- Base of a machine's column; it also houses the lower bearing of a vertical lifting screw on the same axis.
- Datum: the deck's surface.
- Deck: six M10 threads on a 144 mm circle, a 26 mm opening in the middle. Spills must not get under the foot.
- Column: tube with its end turned to 112.5 mm, standing 17 mm above the datum; 114.3 mm outside above that.
- Bearing: 6002, 32 mm across and 9 mm wide, its lower face level with the datum. The screw above it is 20 mm thick.
- Loads: 2.14 kN upward through the bearing; 556 N m of front-to-back bending through the tube.
- The bearing must run square to the sole.
- 25 a year.

Bending governs the bolts. Four of the six stand 62 mm off the bending axis, so each takes 556 / (4 × 0.062) = 2.2 kN, and with its share of the lift 2.6 kN. That is light for M10.

The foot is turned from a stainless 304 billet, 170 mm across and 20 mm thick. The bearing sits in a 32 mm bore from below, 9 mm deep. Upward load meets a shoulder with 8 mm of metal over it; downward load goes to the deck round its 26 mm opening. The screw passes the shoulder through a 26 mm bore.

A socket 3 mm deep centres the tube for welding. Under the rim a rebate, 2.5 mm wide and 1.6 mm deep, squeezes an O-ring of 2 mm cord and keeps spills out at the edge. The six bolt holes come through inside that ring, so the bolts are set with sealant under their heads as well as on their threads. Sole, bearing seat and bolt holes are finished after welding, so they are true to each other.

CAD program (CadQuery, mm):

```python
"""Column foot."""

import cadquery as cq

CLEAR = {3: 3.4, 4: 4.5, 5: 5.5, 6: 6.6, 8: 9, 10: 11, 12: 13.5}
REBATE_W, REBATE_H = 2.5, 1.6  # under the rim of each foot on the deck, for an O-ring of 2 mm cord

SOCKET = 3  # a welded tube sits so deep in its flange
COLUMN_FOOT_D = 170
COLUMN_FOOT_T = 20
TUBE_END_D = 112.5

edge = 0.4
rim = COLUMN_FOOT_D / 2
rebate = rim - REBATE_W
socket = (TUBE_END_D + 0.1) / 2
floor = COLUMN_FOOT_T - SOCKET

outer = [
    (rebate - edge, 0),
    (rebate, edge),
    (rebate, REBATE_H),
    (rim - edge, REBATE_H),
    (rim, REBATE_H + edge),
    (rim, COLUMN_FOOT_T - edge),
    (rim - edge, COLUMN_FOOT_T),
]
inner = [
    (16 + edge, 0),
    (16, edge),
    (16, 9),  # seat for a 6002
    (13 + edge, 9),
    (13, 9 + edge),
    (13, floor - edge),
    (13 + edge, floor),
    (socket, floor),
    (socket, COLUMN_FOOT_T - edge),
    (socket + edge, COLUMN_FOOT_T),
]

foot = (
    cq.Workplane("XZ")
    .polyline(outer + inner[::-1])
    .close()
    .revolve(360, (0, 0), (0, 1))
    .faces(">Z")
    .workplane(origin=(0, 0, 0))
    .polarArray(144 / 2, 0, 360, 6)
    .hole(CLEAR[10])
)

result = foot
```
